- Covers a small diaphragm pump on the open deck of a lab machine, where wash liquid drips and people wipe.
- Datum: the mounting plate's top face, on the pump's centreline; y counts to the rear from the hood's screw line.
- Pump body: 38 mm wide, y −33 to +33, 29 mm high. Its round foot is 39 mm across, 2.5 mm high, centred at y −24.
- Two tube fittings leave the pump's front face and must stay reachable.
- The plate is 58 mm wide here and ends at y +48. M3 screws come up through it at x ±23.5, y 0.
- No load beyond handling.
- 300 a year.

Acetal stands up to wash liquid and wiping, needs no paint and mills quickly. A mould would have to be repaid by 300 small covers a year, so each hood is milled from solid.

It is 54 mm wide, 68 mm long and 33 mm high. The cavity is 40 mm wide and 30 mm high, which leaves 0.9 mm beside the pump's foot and 1 mm above its body. The hood starts at y −20, 4 mm behind the foot's widest line, and leaves the pump's front 13 mm uncovered. That is a miss, since wash liquid can drip on the pump there. The hood must start at y −33, level with the front of the pump's body, which makes it 81 mm long and leaves 0.5 mm beside the foot at its widest. Only the foot's low rim then shows, and the fittings still stand out in front. The cavity runs out through the front, so the tube fittings stay free and the cutter can enter from the side that is open anyway.

The screws decide the side walls: at 7 mm thick, they leave 2 mm on either side of an M3 thread 8 mm deep. The roof needs only 3 mm and the rear wall 4 mm. The cavity's rear corners have a 5.5 mm radius, so a stout cutter can reach the full depth.

Each side also carries a U-shaped groove, 3 mm deep, and a small blind hole.

CAD program (OpenSCAD, mm):

```openscad
// Pump hood. x and z are the brief's; y is counted from the machine's front, so the brief's y 0, the screw line, is at 612 here.

$fn = 96;
eps = 0.01;

hood_w = 54;
hood_y = [592, 660];
hood_h = 33;
hood_wall = 7;
hood_screw_y = 612;
hood_dimple = [605, 27];
m3_pitch = 0.5;
groove_depth = 3;

inside = hood_w / 2 - hood_wall;

module oblong(u0, u1, v0, v1, radius) {
    offset(r = radius)
        translate([u0 + radius, v0 + radius])
            square([u1 - u0 - 2 * radius, v1 - v0 - 2 * radius]);
}

// Holes start at the origin and run up along z, ending in a drill point.
module drilled(d, depth) {
    rotate_extrude()
        polygon([[0, -eps], [d / 2, -eps], [d / 2, depth], [0, depth + 0.3 * d]]);
}

// The core hole runs 1.6 pitches past the thread.
module tapped(size, pitch, thread) {
    core = size - pitch;
    depth = thread + 1.6 * pitch;
    rotate_extrude()
        polygon([
            [0, -eps], [size / 2, -eps], [size / 2, thread],
            [core / 2, thread], [core / 2, depth], [0, depth + 0.3 * core]
        ]);
}

// The groove's outline in (y, z)
module groove() {
    intersection() {
        difference() {
            oblong(628, 650, 4, 40, 6);
            oblong(632, 646, 8, 50, 2);
        }
        translate([627, 3]) square([24, 23]);
    }
    for (y = [630, 648])
        translate([y, 26]) circle(d = 4);
}

difference() {
    linear_extrude(hood_h)
        oblong(-hood_w / 2, hood_w / 2, hood_y[0], hood_y[1], 5);

    translate([0, 0, -eps])
        linear_extrude(hood_h - 3 + eps)
            oblong(-inside, inside, hood_y[0] - 9, hood_y[1] - 4, 5.5);

    for (m = [0, 1]) mirror([m, 0, 0]) {
        // a U-shaped groove in each side
        translate([hood_w / 2 - groove_depth, 0, 0])
            rotate([90, 0, 90])
                linear_extrude(groove_depth + eps)
                    groove();

        translate([(hood_w - hood_wall) / 2, hood_screw_y, 0])
            tapped(3, m3_pitch, 8);

        translate([hood_w / 2, hood_dimple[0], hood_dimple[1]])
            rotate([0, -90, 0])
                drilled(3, 3);
    }
}
```
